An underwater vehicle sheds a 1 kg steel weight to come up in an emergency, and this guide keeps knocks from pushing the weight sideways off its magnet, yet must let it fall freely. Downward from the underside of a plate, 5 mm below the hull's axis, hangs a magnet 40 mm across and 28 mm high on one M5 screw through the plate, with a 4 mm lead, which ends in a plug 15 mm across, leaving to port 15 mm down; the weight, 52 mm across and 60 mm long, overlaps the magnet's end by 3 mm. Below, a fairing of 97 mm inside radius with a 58 mm opening slides past along the hull; all of it is flooded with sea water, and 12 are made a year.

The guide is a printed PA12 cup, open downward: it cannot rust onto the weight, and the window costs no extra work.

- **Bore:** 54 mm, 1 mm clear of the weight all round. The wall is 2.5 mm, and the mouth is chamfered for putting the weight back.
- **Floor:** 2 mm with a 5.5 mm hole. The magnet's own screw clamps it against the plate, so the cup needs no other fastening.
- **Length:** 86 mm, which guides almost the whole weight. The lower edge stops about 1.3 mm short of the fairing's inside, so the fairing still slides past.
- **Window:** 18 mm wide and 22 mm high, on the port side. It passes the lead with its plug, and lets air out. It ends above the weight, so water can follow the weight down.

CAD program (build123d, mm):

```python
"""Drop sleeve. Is clamped under the plate by the magnet; the window passes the magnet's lead and lets the air out."""

from build123d import *

PLUG_HOLE_D = 16
HOLDING_MAGNET = (40, 28)
SLEEVE_D = 59
SLEEVE_BORE = 54
SLEEVE_L = 86
SLEEVE_FLOOR = 2
CLEAR = {3: 3.4, 4: 4.5, 5: 5.5, 6: 6.6, 8: 9, 10: 11, 12: 12.5}
DOWN = (Align.CENTER, Align.CENTER, Align.MAX)


def drilled(d, depth):
    Cylinder(d / 2, depth, align=DOWN, mode=Mode.SUBTRACT)


with BuildPart() as sleeve:
    Cylinder(SLEEVE_D / 2, SLEEVE_L, align=DOWN)
    with Locations((0, 0, -SLEEVE_FLOOR)):
        drilled(SLEEVE_BORE, SLEEVE_L)
    chamfer(sleeve.edges().group_by(Axis.Z)[0].sort_by(SortBy.RADIUS)[0], 1)
    drilled(CLEAR[5], SLEEVE_FLOOR)
    with Locations((0, -SLEEVE_D / 2, -SLEEVE_FLOOR)):
        Box(PLUG_HOLE_D + 2, 10, HOLDING_MAGNET[1] - 6, align=DOWN, mode=Mode.SUBTRACT)

result = sleeve.part
```
